Through the middle of a vacuum chamber's lid passes a 10 mm measuring lance, and its gland is carried by a screwed coupling. This part joins the coupling to the lid, leak-tight, with the lance running free inside. The lid is 316L stainless steel, with a 16 mm hole through a floor 7.5 mm thick. With the lid's top as datum, the coupling's lower face must stop at 33.5 mm. Its socket has a G3/8 thread for 14 mm, then a smooth bore of 14.4 mm between depths of 16.7 and 18.5 mm, where it ends in a flat floor. The coupling is tightened to 10 N m and taken off for cleaning. Metal-organic vapour and solvents reach the inside. Twenty a year.

Vapour, vacuum and a 316L lid from which it need never part point to the same steel, turned from bar and welded in. A 15.9 mm spigot fills the lid's hole and centres the boss for the weld.

The coupling's 10 N m should not twist that weld, so there is a 24 mm hexagon to hold against. A round neck, 20 mm across and 10 mm high, lifts the hexagon clear of the bead.

Above it comes the G3/8 thread, then a smooth nose of 14.3 mm that ends 52 mm above the lid. It meets the socket's floor just when the coupling stands at 33.5 mm, so the stop is metal and not rubber.

The last 2 mm of the nose are stepped down to 12.1 mm for an O-ring of 1.5 mm cord. In the 14.4 mm bore it has 1.15 mm of room, a squeeze of 23%. The 10.5 mm bore stays off the lance and leaves 0.8 mm of wall under the ring.

CAD program (OpenSCAD, mm):

```openscad
// Lid boss.

$fn = 96;

SLIP = 0.1;
EDGE = 1;
ISO_T = 12;
ISO_RECESS_DEPTH = 4.5;
LID_WALL = ISO_T - ISO_RECESS_DEPTH;
HEX_AF = 24;
BOSS_NECK = 10;
BOSS_HEX = 19;
THREAD_SHOWING = 4.5;
PIPE_THREAD = 16.66;
BOSS_BORE = 10.5;
BOSS_D = 20;
BOSS_SPIGOT = 16;
NOSE_D = 14.3;
NOSE_H = 6.5;
ENGAGED = 12;
NOSE_SEAT_D = 12.1;
NOSE_SEAT_H = 2;
PLUG_LENGTH = THREAD_SHOWING + ENGAGED + NOSE_H;
eps = 0.01;

// A spanner hexagon with its corners turned off at 30 degrees; one corner points to +x.
module hexagon(af, height) {
    r = af / sqrt(3) + 0.1;
    land = af / 2 - 0.3;
    drop = (r - land) * tan(30);
    intersection() {
        linear_extrude(height)
            circle(af / sqrt(3), $fn = 6);
        rotate_extrude()
            polygon([
                [0, 0], [land, 0], [r, drop],
                [r, height - drop], [land, height], [0, height]
            ]);
    }
}

// A G3/8 male end on a shoulder; its nose carries an O-ring and bottoms in the socket.
module pipe_plug() {
    r = PIPE_THREAD / 2;
    end = THREAD_SHOWING + ENGAGED;
    step = PLUG_LENGTH - NOSE_SEAT_H;
    rotate_extrude()
        polygon([
            [0, 0], [r, 0], [r, end - EDGE],
            [NOSE_D / 2, end], [NOSE_D / 2, step],
            [NOSE_SEAT_D / 2, step], [NOSE_SEAT_D / 2, PLUG_LENGTH],
            [0, PLUG_LENGTH]
        ]);
}

difference() {
    union() {
        translate([0, 0, -LID_WALL])
            cylinder(h = LID_WALL, d = BOSS_SPIGOT - SLIP);
        cylinder(h = BOSS_NECK, d = BOSS_D);
        translate([0, 0, BOSS_NECK])
            hexagon(HEX_AF, BOSS_HEX);
        translate([0, 0, BOSS_NECK + BOSS_HEX])
            pipe_plug();
    }
    translate([0, 0, -LID_WALL - eps])
        cylinder(h = LID_WALL + BOSS_NECK + BOSS_HEX + PLUG_LENGTH + 2 * eps, d = BOSS_BORE);
}
```
